This part joins the frame of a slab lifter to its crane shackle, outdoors and in the wet: it hangs on a 28 mm bolt in a jaw 43 mm wide, swings 20 degrees each way about that bolt and carries 8.6 kN. Measured from the bolt's axis, two 25 mm square steel stays come up at 17.5 degrees from plumb, with their inner faces 74.5 mm either side of centre at 100 mm below the bolt, and end 38 mm below it; a reinforcing ring, 55 mm across and 10 mm thick, is welded round the bolt on each face, and a 106 x 50 mm block on each face and two cylinder lugs are welded on at the lower edge, 100 mm down. We need 100 a year.

The jaw sets the thickness. Two 10 mm rings leave 23 mm, so I take 20 mm plate in S355, and 3 mm of play remains for zinc and swing. The outline is flat, so a laser cuts it in one go, eye included.

The eye is 29.5 mm, which leaves the 28 mm bolt free after hot-dip galvanising. Its rounded top has a radius of 34 mm, so 19 mm of steel stands on each side: 8,600 / (2 x 19.25 x 20) = 11 MPa, even without the rings.

Below, the side edges lean at the stays' own 17.5 degrees. Each stay then lies against 61 mm of edge and can be welded along all of it. From the shoulders, 42 mm below the bolt, straight flanks run tangent into the round of the eye. The bottom edge is straight, for the lugs and blocks.

CAD program (build123d, mm):

```python
"""Head plate, drawn flat: X runs across, Y up and Z through the thickness.

The origin is the middle of the lower edge, on one face; the bolt's axis is at Y = 100.
The constants that end in _Z are heights above the lifter's tilt axis, which lies 870 mm below the bolt.
"""

from functools import cache
from math import acos, atan2, cos, hypot, radians, sin, tan
from build123d import *

RING_X = 285
STAY = 25
KNEE_Z = 144
STAY_LEAN = 17.5
HEAD_Z, HEAD_SHOULDER_Z, HEAD_T = 770, 828, 20
EYE_Z = 870
EYE_R = 34
EYE_D = 29.5
Z = Vector(0, 0, 1)
CUT = Mode.SUBTRACT


def tangent(point, centre, r, turn):
    """Where a line from the point touches the circle."""
    dx, dy = point[0] - centre[0], point[1] - centre[1]
    a = atan2(dy, dx) + turn * acos(r / hypot(dx, dy))
    return centre[0] + r * cos(a), centre[1] + r * sin(a)


def stay_inner_x(z):
    return RING_X - (z - KNEE_Z) * tan(radians(STAY_LEAN)) - STAY / 2 / cos(radians(STAY_LEAN))


@cache
def make_head_plate():
    foot, shoulder = (stay_inner_x(HEAD_Z), 0), (stay_inner_x(HEAD_SHOULDER_Z), HEAD_SHOULDER_Z - HEAD_Z)
    eye = (0, EYE_Z - HEAD_Z)
    touch = tangent(shoulder, eye, EYE_R, 1)
    with BuildPart() as part:
        with BuildSketch():
            with BuildLine():
                Polyline(touch, shoulder, foot, (-foot[0], 0), (-shoulder[0], shoulder[1]), (-touch[0], touch[1]))
                ThreePointArc(touch, (0, eye[1] + EYE_R), (-touch[0], touch[1]))
            make_face()
            with Locations(eye):
                Circle(EYE_D / 2, mode=CUT)
        extrude(amount=HEAD_T, dir=Z)
    return part.part


result = make_head_plate()
```
